The pulsation dampener of an acid pump needs its lower housing, which joins it to the pump and holds liquid around a bellows 88 mm wide. Heights run along a bore that leans 10 degrees, from its mouth, 5 mm below the pump's flat top, on the floor of a 53 mm wide notch that lies square to the bore and runs out at the pump's rear, the side to which the bore leans: the bore has a 47 mm recess to -2 mm, an M42 x 2 thread to -18 mm, and a 40 mm floor at -22 mm that carries a PTFE sealing band 1.5 mm thick and 4 mm high, and a ball cage with an 18 mm throat must be held down at -21.7 mm; above, the bellows' end moves between 32 and 44 mm, its 99.4 mm brim lies at 114 mm under a 92 x 3 mm O-ring, and a 117 mm dome with an M105 x 2 thread presses that ring down and seats at 95 mm. Acids at 4.1 bar when cold, or 2 bar at 100 °C, touch it, metal and rubber may not, and 500 are needed a year.

Hot acid on every inner face calls for PTFE, which cannot be injected, so the bowl is turned from a billet and a 55 mm hexagon is milled under it.

The neck's shoulder stops in the recess, and its tip holds the cage down. A 37.4 mm nose spreads the 1.5 mm band into a 1.3 mm gap, so the seal does not depend on the thread staying tight.

The 91 mm bore leaves liquid 1.5 mm around the bellows. The wall is 13 mm thick, but 5.6 mm at the relief of the dome's thread, where the stress is 0.41 x 91 / (2 x 5.6) = 3.3 MPa.

The floor at 32 mm stops the bellows. Its middle is sunk 4 mm over a 76 mm circle, so liquid still reaches under the resting end and can lift it.

On the rim a ridge 1.5 mm wide and 0.3 mm high lies right below the O-ring and concentrates its force on the brim. The shell starts at 18 mm, which keeps its leaning underside clear of the pump's top.

CAD program (build123d, mm):

```python
"""Bowl."""

from build123d import *

M42 = (42, 2)
M105 = (105, 2)
RELIEF = 1.6  # pitches
SEAL_T, SEAL_L, SEAL_GRIP, SEAL_ROOM = 1.5, 4, 0.2, 0.3
PLUG_D, PLUG_HEAD, PLUG_L = 46, 2, 22  # a diameter, then two depths below the bore's mouth
NECK_H = 9
COLLAR_D = 62
COLLAR_AF = 55
SHELL_Z = 18
SEAM_Z = 95
SHELL_D = 117
BOWL_R = 15
BOWL_BORE = 91
BOWL_FLOOR = 32
BRIM_Z = 114
NECK_BORE = 18
DOME_RING = (92, 3)
RIDGE_W = 1.5
RIDGE_H = 0.3
BOWL_TOP = BRIM_Z - RIDGE_H
FUNNEL_D = 76
FUNNEL_H = 4


def turned(*corners):
    """A round piece about Z from the corners (diameter, z) or (diameter, z, fillet) of its section."""
    with BuildPart() as piece:
        with BuildSketch(Plane.XZ) as half:
            Polygon(*[(c[0] / 2, c[1]) for c in corners], align=None)
            for d, z, r in (c for c in corners if len(c) == 3):
                fillet(half.vertices().sort_by_distance((d / 2, z, 0))[0], r)
        revolve(axis=Axis.Z)
    return piece.part


def stud(thread, tip, shoulder, nose=0):
    """Corners of an outside thread, z rising: a plain nose, a lead-in chamfer, and a relief at the shoulder."""
    d, pitch = thread
    way, root = (1 if shoulder > tip else -1), d - 1.4 * pitch
    start, relief = tip + way * nose, shoulder - way * RELIEF * pitch
    corners = [(root, start), (d, start + way * 0.4 * pitch), (d, relief), (root, relief), (root, shoulder)]
    return ([(root, tip)] * bool(nose) + corners)[::way]


def sealed_stud(thread, bore, floor, shoulder):
    """Corners of an outside thread whose nose spreads a seal band on the floor of its socket, z rising."""
    nose, tip, root = thread[0] - thread[1] - 2 * (SEAL_T - SEAL_GRIP), floor + SEAL_ROOM, floor + SEAL_L + SEAL_ROOM
    return [(bore, tip), (nose - 0.8, tip), (nose, tip + 1), (nose, root), *stud(thread, root, shoulder, nose=thread[1])]


def plug_end(bore):
    """Corners of what screws into a valve bore."""
    return [*sealed_stud(M42, bore, -PLUG_L, -PLUG_HEAD), (PLUG_D, -PLUG_HEAD)]


outer, inner = sum(DOME_RING) + RIDGE_W, sum(DOME_RING) - RIDGE_W
with BuildPart() as bowl:
    add(turned(*plug_end(NECK_BORE), (PLUG_D, NECK_H), (COLLAR_D, NECK_H),
               (COLLAR_D, SHELL_Z), (SHELL_D, SHELL_Z, BOWL_R), (SHELL_D, SEAM_Z), *stud(M105, BOWL_TOP, SEAM_Z),
               (outer, BOWL_TOP), (outer, BRIM_Z), (inner, BRIM_Z), (inner, BOWL_TOP), (BOWL_BORE, BOWL_TOP), (BOWL_BORE, BOWL_FLOOR, 1.5),
               (FUNNEL_D, BOWL_FLOOR), (NECK_BORE, BOWL_FLOOR - FUNNEL_H)))
    with BuildSketch(Plane.XY.offset(NECK_H)):
        Circle(COLLAR_D)
        RegularPolygon(COLLAR_AF / 2, 6, major_radius=False, mode=Mode.SUBTRACT)
    extrude(amount=SHELL_Z - NECK_H, mode=Mode.SUBTRACT)

result = bowl.part
```
